Every joint of a robot arm reads its output angle from a magnetic ring, which this part carries on a thin turning tube.

- Tube: 15.48 mm across, with a flat 7.3 mm from its axis and 6 mm long.
- Magnetic ring: 28 mm bore, 36 mm outside, 2 mm thick. It faces a sensor below at a gap of 0.5 mm.
- Datum: the ring's lower face, z = 0. The tube's flat is centred at z = 6.3 mm, but this height varies by up to 1.5 mm each way from joint to joint, and the gap must still be set.
- A cover plate lies at z = 15.5 mm or higher.
- A key can reach in from the side, above the ring.
- The part must come off for work on the brake underneath. The tube is thin and dents easily.
- Up to 180 °/s, negligible load; 9,000 a year.

The gap has to be set at assembly, so the hub slides on the tube and is then locked. A feeler gauge under the ring gives the 0.5 mm, and the height error of the joint no longer matters.

It is turned from 6061-T6, with the 15.5 mm bore and the ring's seat cut in one chucking so that the ring runs true. The seat is 27.94 mm across, which leaves 0.03 mm a side for glue. A flange of 34 mm diameter and 1.5 mm thickness backs the ring.

Above it a collar of 28 mm diameter rises to z = 9.5, which stays under the cover even when the hub sits 1.5 mm high. An M3 set screw at z = 6.3 presses on the tube's flat, with 6.25 mm of wall for its thread. The flat is long enough for the screw at both ends of the travel. The screw is tightened lightly, to spare the tube.

The model, in CadQuery:

```python
"""Output encoder hub."""

import cadquery as cq

BOND = 0.03
LEAD_IN = 0.5
TUBE_SEAT_R = 7.75
ENCODER_R = 18
ENCODER_BORE_R = 14
ENCODER_RING = 2
OUTPUT_HUB, HUB_FLANGE, HUB_SCREW_Z = 9.5, 1.5, 6.3

hub = (
    cq.Workplane("XZ")
    .polyline([
        (TUBE_SEAT_R, 0),
        (ENCODER_BORE_R - BOND - 0.3, 0),
        (ENCODER_BORE_R - BOND, 0.3),
        (ENCODER_BORE_R - BOND, ENCODER_RING),
        (ENCODER_R - 1, ENCODER_RING),
        (ENCODER_R - 1, ENCODER_RING + HUB_FLANGE),
        (ENCODER_BORE_R, ENCODER_RING + HUB_FLANGE),
        (ENCODER_BORE_R, OUTPUT_HUB - LEAD_IN),
        (ENCODER_BORE_R - LEAD_IN, OUTPUT_HUB),
        (TUBE_SEAT_R, OUTPUT_HUB),
    ])
    .close()
    .revolve(360, (0, 0), (0, 1))
)
screw_hole = cq.Workplane("YZ", origin=(0, 0, HUB_SCREW_Z)).circle(1.5).extrude(ENCODER_BORE_R + 0.5)

result = hub.cut(screw_hole)
```
